A camera cage tilts between two side arms of a gimbal. A motor drives one side; yours is the other. It carries the free bearing and also houses the gimbal's controller.

Datum: the tilt axis, and the arm's inner face.
- Bearing: 8 × 16 × 5 mm, starting 2 mm outward from the inner face. The cage's hollow axle passes through it, and brings thin leads out.
- Cross-bar: its end, 22 mm high, meets the inner face. It has an M4 thread 75 mm behind the axis, and 3 mm dowels 7.5 mm above and below that.
- Controller: 20 × 23 × 7.5 mm, under a 2 mm cover.
- Leads come in from the inner side in a 10 mm bush. They must lie 5 mm above the axis, as the cage swings past below.

The bearing carries about 20 N in a 2 g landing. Both tilt bearings must line up. 200 a year.

At 20 N the load is slight, so alignment and what has to fit inside set the shape. The arm is milled from 6061-T6 plate, with bearing seat and dowel holes referred to one another.

It is 13 mm thick: a pocket 9 mm deep for the 7.5 mm controller, over a 4 mm floor. The pocket is 38 × 26 mm, which leaves room beside the controller for plugs. The arm is 36 mm high round it, so 5 mm walls remain above and below. Toward the cross-bar it narrows to the bar's 22 mm.

The bearing presses into a 15.99 mm seat, against a 2 mm lip with a 13 mm hole. A channel 5 mm wide and 4 mm deep links seat and pocket, so the axle's leads reach the controller under the cover.

The 10 mm lead hole opens in the pocket's floor, 48 mm behind the axis and 5 mm above it. One M4 hole and two dowel holes locate the arm on the bar. Three M2.5 threads take the cover.

CAD program (CadQuery, mm):

```python
"""Idler arm. Holds the idler bearing, and the gimbal's controller in a pocket."""

import cadquery as cq

PITCH = {2.5: 0.45, 3: 0.5, 4: 0.7, 5: 0.8, 6: 1, 8: 1.25}
CLEAR = {2.5: 2.9, 3: 3.4, 4: 4.5, 5: 5.5}
LEAD_IN = 0.4
TIGHT = 0.01
PIN_D = 3  # dowels
IDLER = (8, 16, 5)
BOX_THREAD = 6
SHAFT_WAY, FEED_WAY, IDLER_Z = 13, 10, 2
FEED_RISE = 5  # the side arms' cable ways lie over the tilt axis, clear of the cage's base when the camera looks down
LINK_T = 10
YOKE_BACK = 70
YOKE_H = 22
BOX_T = 13
BOX_H = 36
BOX_POCKET = (18, 56, 26, 9)

YOKE_DOWELS = (-7.5, 7.5)
ARM_SCREW = (YOKE_BACK + LINK_T / 2, 0)
ARM_DOWELS = [(ARM_SCREW[0], y) for y in YOKE_DOWELS]


def side_arm(thickness):
    """A yoke arm's blank: x runs back from the tilt axis, and z outward."""
    back = YOKE_BACK + LINK_T
    half = [(0, BOX_H / 2), (back - 20, BOX_H / 2), (back, YOKE_H / 2)]
    return (
        cq.Workplane("XY")
        .polyline(half + [(x, -y) for x, y in reversed(half)])
        .close()
        .extrude(thickness)
        .edges("|Z")
        .filter(lambda e: 1 < e.Center().x < back - 1)
        .fillet(20)
        .edges("|Z and >X")
        .fillet(3)
        .union(cq.Workplane("XY").circle(BOX_H / 2).extrude(thickness))
        .faces(">Z")
        .workplane(origin=(0, 0, 0))
        .pushPoints([ARM_SCREW])
        .hole(CLEAR[4])
        .pushPoints(ARM_DOWELS)
        .hole(PIN_D + 2 * TIGHT)
    )


BOX_SCREWS = [(13.5, 11), (13.5, -11), (62, 0)]
WAY_W = 5
WAY_DEEP = 4
BOX_FEED = (BOX_POCKET[1] - 8, FEED_RISE)
IDLER_FEED = (BOX_FEED[0], -FEED_RISE)  # the idler arm's y points down

start, end, height, depth = BOX_POCKET
pocket = (
    cq.Workplane("XY", origin=((start + end) / 2, 0, BOX_T))
    .rect(end - start, height)
    .extrude(-depth)
    .edges("|Z")
    .fillet(4)
)
# cable way to the hollow axle
cable_way = cq.Workplane("XY", origin=(0, 0, BOX_T - WAY_DEEP)).box(
    start + 1, WAY_W, WAY_DEEP, centered=(False, True, False)
)

arm = (
    side_arm(BOX_T)
    # the bearing's seat, with its lead-in
    .faces(">Z")
    .workplane(origin=(0, 0, 0))
    .cboreHole(SHAFT_WAY, IDLER[1] - TIGHT, BOX_T - IDLER_Z)
    .faces(">Z")
    .edges(cq.selectors.NearestToPointSelector((0, 0, BOX_T)))
    .chamfer(LEAD_IN)
    .cut(pocket)
    .cut(cable_way)
    .faces(">Z")
    .workplane(origin=(0, 0, 0))
    .pushPoints([IDLER_FEED])
    .hole(FEED_WAY)
    # blind threads, with the core hole three pitches deeper
    .pushPoints(BOX_SCREWS)
    .hole(2.5, BOX_THREAD)
    .pushPoints(BOX_SCREWS)
    .hole(2.5 - PITCH[2.5], BOX_THREAD + 3 * PITCH[2.5])
)

result = arm
```
